- One half of a clamp that joins a drone's leg to its landing skid. A mirrored half closes it from the other side.
- Datum: where the two tube axes cross. Both axes lie in the joint plane between the halves.
- Skid: 20 mm tube, with a 3.4 mm hole through it at the datum, square to the joint plane.
- Leg: 18 mm tube, 9.9° off square to the skid. It ends 12 mm from the datum.
- A foam sleeve on the skid begins 17 mm from the datum, on the side the leg leans away from.
- With the foam unsqueezed, the skid's axis rides 14 mm above the ground. The clamp must not touch before the foam does.
- A hard landing puts 221 N on the joint. Mud, water and crop chemicals are usual.
- 1,200 a year; the moulder takes no wall above 4.5 mm.

At 1,200 a year a small mould pays, and glass-filled nylon gives a stiff clamp that doesn't corrode. The half opens straight off the joint plane, with 1.5° of draft on its ends and ears.

A 3 mm wall follows both tubes. Round the skid that makes a 13 mm radius, which stays 1 mm off the ground until the foam is squeezed. Along the skid the clamp is 32 mm long, so it stops 1 mm short of the foam. It runs 38 mm up the leg and grips about 26 mm of it.

Each half stops 0.5 mm short of the joint plane. The 1 mm gap lets the screws squeeze the tubes before the halves meet.

Two ears, 4 mm thick, carry M3 screws 16 mm to either side of the leg. A third screw goes through the skid's own hole, so the skid can neither turn nor slide. A raised pad gives its head a flat seat on the round wall.

CAD program (CadQuery, mm):

```python
"""T-clamp A."""

import math
import cadquery as cq


def sin(degrees):
    return math.sin(math.radians(degrees))


def cos(degrees):
    return math.cos(math.radians(degrees))


CLEAR = {3: 3.4, 4: 4.5, 5: 5.5}  # clearance holes, ISO 273 medium
LEG_D = 18
LEG_LEAN = 20
LEG_SPLAY = 30
SKID_D = 20
LEG_RAKE = math.degrees(math.asin(sin(LEG_LEAN) * sin(LEG_SPLAY)))  # from square to the skid
TEE_CLAMP_WALL, TEE_CLAMP_L, TEE_CLAMP_H, TEE_CLAMP_GAP, TEE_CLAMP_BLEND = 3, 32, 38, 1, 1
TEE_EAR_AT, TEE_EAR_R, TEE_EAR_T, TEE_PAD_D = (16, 30), 4.5, 4, 9
TEE_PAD_Z = SKID_D / 2 + TEE_CLAMP_WALL + 1.5


def along_skid(r, length):
    return cq.Workplane("YZ").workplane(offset=-length / 2).circle(r).extrude(length)


def turn_to_leg(body):  # turns Y onto the leg's axis
    return body.rotate((0, 0, 0), (0, 0, 1), -LEG_RAKE)


def t_clamp_bores(reach):
    leg = cq.Workplane("XZ").circle(LEG_D / 2).extrude(-reach)
    return along_skid(SKID_D / 2, 2 * reach).union(turn_to_leg(leg))


face, draft = TEE_CLAMP_GAP / 2, 1.5
slope = math.tan(math.radians(draft))
low, high = face * slope, TEE_PAD_Z * slope

# the skid's half shell, with drafted ends
skid_envelope = (
    cq.Workplane("XZ")
    .workplane(offset=-20)
    .polyline([
        (-TEE_CLAMP_L / 2 + low, face),
        (TEE_CLAMP_L / 2 - low, face),
        (TEE_CLAMP_L / 2 - high, TEE_PAD_Z),
        (-TEE_CLAMP_L / 2 + high, TEE_PAD_Z),
    ])
    .close()
    .extrude(40)
)
half = along_skid(SKID_D / 2 + TEE_CLAMP_WALL, TEE_CLAMP_L + 2).intersect(skid_envelope)

# the leg's half shell, with a drafted end
leg_envelope = (
    cq.Workplane("YZ")
    .workplane(offset=-20)
    .polyline([
        (-1, face),
        (TEE_CLAMP_H - low, face),
        (TEE_CLAMP_H - high, TEE_PAD_Z),
        (-1, TEE_PAD_Z),
    ])
    .close()
    .extrude(40)
)
leg = (
    cq.Workplane("XZ")
    .circle(LEG_D / 2 + TEE_CLAMP_WALL)
    .extrude(-(TEE_CLAMP_H + 1))
    .intersect(leg_envelope)
)
half = half.union(turn_to_leg(leg))
half = (
    half.edges()
    .filter(lambda e: e.geomType() == "BSPLINE" and e.Center().z > face + 1)
    .fillet(TEE_CLAMP_BLEND)
)

# ears, blended into the leg's shell
tee = cq.Plane(origin=(0, 0, face), xDir=(cos(LEG_RAKE), -sin(LEG_RAKE), 0), normal=(0, 0, 1))
ears = (
    cq.Workplane(tee)
    .center(0, TEE_EAR_AT[1])
    .slot2D(2 * TEE_EAR_AT[0] + 2 * TEE_EAR_R, 2 * TEE_EAR_R)
    .extrude(TEE_EAR_T, taper=draft)
)


def ear_root(edge):
    at = tee.toLocalCoords(edge.Center())
    return (
        abs(at.x) < LEG_D / 2 + TEE_CLAMP_WALL
        and abs(at.y - TEE_EAR_AT[1]) < TEE_EAR_R + 0.5
        and at.z > 0.5
    )


half = half.union(ears)
half = half.edges().filter(ear_root).fillet(TEE_CLAMP_BLEND)

# screw pad
pad = cq.Workplane(obj=cq.Solid.makeCone(TEE_PAD_D / 2 + 0.5, TEE_PAD_D / 2, TEE_PAD_Z))
half = half.union(pad).cut(t_clamp_bores(2 * TEE_CLAMP_H))

holes = (
    cq.Workplane(tee)
    .pushPoints([(0, 0)] + [(s * TEE_EAR_AT[0], TEE_EAR_AT[1]) for s in (1, -1)])
    .circle(CLEAR[3] / 2)
    .extrude(TEE_PAD_Z)
)

result = half.cut(holes)
```
